Plate between a vertical slide's carriage and the arm of a precision gripper. A counterbalance cylinder pulls on it too.

Datum: centre of the carriage's mounting face, seen from the front.

- Carriage: 104 × 104 mm. Only two strips touch, from 30 to 52 mm left and right. Between them a fixed cover passes 5 mm behind the face.
- M5 threads at ±44, ±44 mm. Dowels of 3 mm at ±44 mm on the level centre line, standing out 4 mm.
- Arm: 40 mm wide, with two M6 threads in its back, 25 mm above and below centre.
- Cylinder rod: M5 thread, vertical, 78 mm to the right and 6 mm in front of the face. It ends 41 mm below centre.
- Side covers stand 54 mm from centre. The right one has a slot 22 mm wide, centred on the rod.
- Hanging load and rod pull: 34 N each.
- 12 a year.

The rod's axis lies 6 mm in front of the carriage, so a plate 12 mm thick has the M5 thread in the middle of its edge. It is milled from 6061-T6.

The body is 104 mm wide, which leaves 2 mm to each cover. An ear 45 mm high runs out through the slot to 98 mm. It is 12 mm thick in a 22 mm slot, so it clears by 5 mm on each side. The rod's 34 N acts 26 mm outside the body: 0.9 N m on a section 45 mm deep, a fraction of a megapascal.

The arm's M6 screws go in from behind. Their heads are sunk 7 mm, because the cover passes there, and 5 mm of metal stays under them. The M5 screws go in from the front in counterbores 6 mm deep. Two slip-fit holes of 3.03 mm take the dowels, so the plate returns to its place after service.

The model, in CadQuery:

```python
"""Lift plate. Its back is y = 0. The ear reaches out to the counterbalance."""

import cadquery as cq

PITCH = {2: 0.4, 2.5: 0.45, 3: 0.5, 4: 0.7, 5: 0.8, 6: 1, 8: 1.25, 10: 1.5, 12: 1.75, 16: 2}
CLEAR = {2: 2.4, 2.5: 2.9, 3: 3.4, 4: 4.5, 5: 5.5, 6: 6.6, 8: 9, 10: 11, 16: 17.5}  # ISO 273
SPOTFACE = {3: 6, 4: 8, 5: 10, 6: 11, 8: 15, 10: 18, 16: 28}
LEAD_IN, SLIP = 0.5, 0.03
DOWEL_D = 3
DOWEL_DEPTH = 6
DOWEL_SLIP = DOWEL_D + SLIP
SHORT_WIDTH = 104
PAD_INSET = 8
PAD_PITCH = 88
Z_RANGE = (-16, 34)
Z_STAGE_Z = 1540
CARRIAGE_Z = Z_STAGE_Z - sum(Z_RANGE) / 2
LIFT_PLATE_T = 12
ARM_PITCH = 50
BALANCE_X = 78
BALANCE_EAR = (1455, 1500)

half, (low, high), ear = SHORT_WIDTH / 2, (z - CARRIAGE_Z for z in BALANCE_EAR), BALANCE_X + 20
pad_width = SHORT_WIDTH - 2 * PAD_INSET

front = cq.Workplane("XZ", origin=(0, -LIFT_PLATE_T, 0))
rear = cq.Workplane("ZX")
ear_top = cq.Workplane("XY", origin=(BALANCE_X, -LIFT_PLATE_T / 2, high))

plate = (
    cq.Workplane("XZ")
    .polyline([(-half, low), (ear, low), (ear, high), (half, high), (half, half), (-half, half)])
    .close()
    .extrude(LIFT_PLATE_T)
    .edges("|Y").edges("<X or >X or >Z").fillet(3)
    .edges(cq.selectors.NearestToPointSelector((half, -LIFT_PLATE_T / 2, high))).fillet(7)
)

# Pad screws from the front, arm screws from the rear
plate = (
    plate.copyWorkplane(front)
    .rarray(PAD_PITCH, pad_width, 2, 2)
    .cboreHole(CLEAR[5], SPOTFACE[5], 6)
    .copyWorkplane(rear)
    .rarray(ARM_PITCH, 1, 2, 1)
    .cboreHole(CLEAR[6], SPOTFACE[6], 7)
)

# Dowel holes with a lead-in. Reamed blind; the drill runs on.
plate = (
    plate.copyWorkplane(rear)
    .rarray(1, pad_width, 1, 2)
    .hole(DOWEL_D - 0.2, DOWEL_DEPTH + 1)
    .copyWorkplane(rear)
    .rarray(1, pad_width, 1, 2)
    .cskHole(DOWEL_SLIP, DOWEL_SLIP + 2 * LEAD_IN, 90, DOWEL_DEPTH)
)

# Blind thread; the tap drill runs on by three pitches.
plate = (
    plate.copyWorkplane(ear_top)
    .pushPoints([(0, 0)])
    .cboreHole(5 - PITCH[5], 5, 12, 12 + 3 * PITCH[5])
)

result = plate
```
